- One of two strips that lie face to face as a toy car's side beam. It is the lower one on the right and, turned over, the upper one on the left.
- Datum: middle of the car's length, of the strip's width and of its thickness; x toward the gears, y forward, z toward the other strip, whose middle is 5 away.
- 2 mm shafts at z = 0. As the upper strip it carries axles, which turn right through at y = ±55, and pins, fixed from the gear side at 0, ±15, ±30; as the lower one it carries only rods, fixed from the other side at 40, -35, -40. Pins and rods go 8.5 deep.
- Gears start at x = 5.2, axle collars at -5.2.
- 2 mm tapping screws hold in it at y = 32.5, -27.5, -37.5.
- The other strip has 2.2 sockets, 2.3 deep, at (3, 45) and (-3, -45).
- 4.4 mm bosses pass at y = ±7.5, each pressing with up to 55 N on the pair.
- Elsewhere, 2 mm holes at 5 pitch.
- 40,000 a year; two mould slides.

Shafts come in from both sides and holes run upright, so this is an ABS moulding with a slide on each long side. It measures 120 x 10 x 5.

The upright holes sit half a pitch off the shafts. That leaves 0.4 mm of wall beside an axle bore, thin but closed. Axles get 2.2 bores over the full width; pins and rods get 1.97 bores with a floor at 8.5, which stops the press.

The three screw holes are 1.6 pilots. Two 2 mm pegs locate the other strip, so the screws only clamp. Sockets, shallow grooves and small pockets core out the rest.

The boss holes are 4.6 and make the weakest section. With 55 N on each boss, 47.5 mm from the axle, the pair sees 29 MPa if it bends as one and 58 if the strips slide. ABS yields near 40, so this load has to be tested.

CAD program (build123d, mm):

```python
"""Screw strip. The screws cut their threads in it.

Stations along Y count from the middle of the car's length; the solid's origin is the strip's own middle, at station -2.5.
"""

from build123d import *

DRAFT = 1  # degrees, on moulded walls
LEAD_IN = 0.3  # at bores and shaft ends
PRESS_D = 1.97
RUN_D = 2.2
PILOT_D = 1.6
BOSS_D = 4.4
MODULE = 0.5
PINION_TEETH, RING_TEETH, IDLER_TEETH, WHEEL_TEETH = 10, 44, 50, 50
CENTRE_TEETH = 16
STEP_Y = MODULE * (CENTRE_TEETH + RING_TEETH) / 2
IDLER_Y = STEP_Y + MODULE * (PINION_TEETH + IDLER_TEETH) / 2
AXLE_Y = IDLER_Y + MODULE * (IDLER_TEETH + WHEEL_TEETH) / 2
GRID, GRID_HOLE = 5, 2
STRIP_L, STRIP_W = 120, 10
STRIP_T = 5
BEAM_Y = -GRID / 2
GROOVE_D, GROOVE_DEPTH = 2, 0.5
POCKET_X, POCKET_L, POCKET_W, POCKET_DEPTH = 3.1, 1.8, 1, 1
BORE_DEPTH = 8.5  # pins and rods are pressed to the floor of their bores
SOCKET_X, PEG_Y, PEG_D, PEG_H = 3, 45, 2, 2  # two pegs locate strip on strip
PEGS = [(SOCKET_X, PEG_Y), (-SOCKET_X, -PEG_Y)]
BEAM_SCREW_Y = (32.5, -37.5)
AERIAL_SCREW_Y = -27.5
ROD_Y = (40, -35, -40)  # pressed in from the side away from the gears
PIN_Y = (0, STEP_Y, -STEP_Y, IDLER_Y, -IDLER_Y)
HOLDER_PLAY = 0.2
HOLDER_BOSS_Y = 7.5
BOSS_HOLE_D = BOSS_D + HOLDER_PLAY


def section(*points, plane=Plane.XZ):
    """A closed outline through the points, on the plane."""
    return Face(Wire.make_polygon([plane.from_local_coords(p) for p in points]))


def bore_section(d, length, blind=False):
    """Half section of a bore from z = 0 up, with a lead-in at each open end."""
    r = d / 2
    far = [(r, length)] if blind else [(r, length - LEAD_IN), (r + LEAD_IN, length)]
    return section((0, 0), (r + LEAD_IN, 0), (r, LEAD_IN), *far, (0, length))


def cross_bores():
    """Each bore of a strip: the side that it opens to, its station, diameter and depth. Either strip can be the upper one."""
    return [*[(1, y, RUN_D, STRIP_W) for y in (AXLE_Y, -AXLE_Y)],
            *[(1, y, PRESS_D, BORE_DEPTH) for y in PIN_Y],
            *[(-1, y, PRESS_D, BORE_DEPTH) for y in ROD_Y]]


def bore_mouth(side, y):
    """On a strip's side, with Z into the strip."""
    return Plane(origin=(side * STRIP_W / 2, y - BEAM_Y, 0), x_dir=(0, 1, 0), z_dir=(-side, 0, 0))


face = -1
screw_d = PILOT_D
pegs = PEGS

cells = round(STRIP_L / GRID)
holes = [BEAM_Y - STRIP_L / 2 + GRID * k for k in range(cells + 1)]
grooves = [y + GRID / 2 for y in holes[:-1] if abs(abs(y + GRID / 2) - HOLDER_BOSS_Y) > GRID / 2]
sizes = {HOLDER_BOSS_Y: BOSS_HOLE_D, -HOLDER_BOSS_Y: BOSS_HOLE_D} | dict.fromkeys((*BEAM_SCREW_Y, AERIAL_SCREW_Y), screw_d)
bored = [y for _, y, _, _ in cross_bores()]
sockets = [(x, y) for x in (SOCKET_X, -SOCKET_X) for y in grooves if y not in bored and (x, y) not in pegs]
plain = Plane.XY.offset(-face * STRIP_T / 2)
with BuildPart() as bar:
    with BuildSketch():
        Rectangle(STRIP_W, STRIP_L)
    extrude(amount=STRIP_T / 2, both=True, taper=DRAFT)
    # Upright holes, and a half hole at each end; the bosses take two larger ones
    with BuildSketch():
        for y in holes:
            with Locations((0, y - BEAM_Y)):
                Circle(sizes.get(y, GRID_HOLE) / 2)
    extrude(amount=STRIP_T, both=True, mode=Mode.SUBTRACT)
    # Cross grooves, and coring pockets beside the holes
    with BuildSketch(Plane.YZ):
        with Locations([(y - BEAM_Y, face * ((STRIP_T + GROOVE_D) / 2 - GROOVE_DEPTH)) for y in grooves]):
            Circle(GROOVE_D / 2)
    extrude(amount=STRIP_W, both=True, mode=Mode.SUBTRACT)
    with BuildSketch(Plane.XY.offset(face * STRIP_T / 2)):
        with Locations([(x, y - BEAM_Y) for x in (POCKET_X, -POCKET_X) for y in holes[1:-1] if abs(y) != HOLDER_BOSS_Y]):
            Rectangle(POCKET_L, POCKET_W)
    extrude(amount=-face * POCKET_DEPTH, mode=Mode.SUBTRACT)
    # Bearings for the axles, and blind bores for pins and rods
    for side, y, d, depth in cross_bores():
        mouth = bore_mouth(side, y)
        revolve(mouth * bore_section(d, depth, blind=depth < STRIP_W), Axis(mouth.origin, mouth.z_dir), mode=Mode.SUBTRACT)
    # Sockets core out the plain face; two pegs stand in place of two of them and enter the other strip's sockets
    with BuildSketch(plain):
        with Locations([(x, y - BEAM_Y) for x, y in sockets]):
            Circle(RUN_D / 2)
    extrude(amount=face * (PEG_H + LEAD_IN), mode=Mode.SUBTRACT)
    if pegs:
        with BuildSketch(plain):
            with Locations([(x, y - BEAM_Y) for x, y in pegs]):
                Circle(PEG_D / 2)
        extrude(amount=-face * PEG_H)
        chamfer(bar.edges().group_by(Axis.Z, reverse=face > 0)[-1], LEAD_IN)

result = bar.part
```
